- Holds one end of a camshaft in an aluminium housing. The shaft is lowered in with its ball bearings already on; the carriers are then pushed over them from outside.
- Datum: the housing's outer face, on the shaft's axis. Depths run inward.
- Housing: bore 32 H7, 9 mm long; round seat 49 mm wide; three M4 threads, 9 mm deep, on a 41 mm circle.
- Bearing 6000, 26 x 8 mm, from 10 to 18 mm deep.
- Outside its outer ring, 1.5 mm is needed for a support ring 18 x 25 at one end of the shaft, and for a wave washer 20 x 25.5 at the other.
- A 52 mm cam turns from 20 mm deep.
- Loads: 80 N along the shaft from the washer; allow 200 N across it. Speed 600 rpm.
- The air is full of lint.
- Two per machine, 600 a year.

Both ends of the shaft ask for the same seat, so one turned part serves both. Whether it holds the support ring or the wave washer makes no difference to its shape.

A spigot of 31.98 mm fits the housing and reaches 18 mm in, level with the bearing and 2 mm short of the cam. Its 26 mm bore begins at 8.5 mm, which leaves the 1.5 mm for ring or washer. Behind that the bore narrows to 22 mm, and this shoulder takes the 80 N. Spigot and bore are turned in one clamping, so they run true to each other.

The bearing's middle lies 5 mm beyond the end of the housing's bore. The 3 mm wall carries that easily: 200 x 5 / 1,815 = 0.6 MPa.

The 4 mm flange is closed, which keeps lint from the shaft's end. At 48 mm it just covers the 7 mm screw heads on their 41 mm circle. 6061 expands much like the housing.

CAD program (OpenSCAD, mm):

```openscad
// Bearing carrier.

$fn = 96;

BULGE_X = -90;
CARRIER_SEAT_D = 49;
CAMSHAFT_X = [-80, 99];
// bearing 6000
BEARING_D = 26;
BEARING_W = 8;
CARRIER_D = 32;
CARRIER_CIRCLE = 41;
BEARING_FLOAT = 1.5;

CARRIER_SCREWS = [for (a = [90, 210, 330]) CARRIER_CIRCLE / 2 * [cos(a), sin(a)]];

module holes(d, places, start = -300, end = 300) {
    for (place = places)
        translate([place[0], place[1], start])
            cylinder(d = d, h = end - start);
}

// Steps [diameter, z of its end] along z, with a lead-in at both ends.
module turned(start, steps, lead = 0.3) {
    last = len(steps) - 1;
    r0 = steps[0][0] / 2;
    r1 = steps[last][0] / 2;
    end = steps[last][1];
    rotate_extrude()
        polygon([
            [0, start],
            [r0 - lead, start],
            [r0, start + lead],
            for (i = [0 : 1 : last - 1]) each [
                [steps[i][0] / 2, steps[i][1]],
                [steps[i + 1][0] / 2, steps[i][1]]
            ],
            [r1, end - lead],
            [r1 - lead, end],
            [0, end]
        ]);
}

O = [[0, 0]];

// z = 0 lies on the housing's wall.
module bearing_carrier() {
    seat = CAMSHAFT_X[0] - BULGE_X;
    difference() {
        turned(-4, [[CARRIER_SEAT_D - 1, 0], [CARRIER_D - 0.02, seat + BEARING_W]], lead = 0.5);
        holes(BEARING_D, O, seat - BEARING_FLOAT, 30);
        holes(BEARING_D - 4, O, 0, 30);
        holes(4.5, CARRIER_SCREWS);
    }
}

bearing_carrier();
```
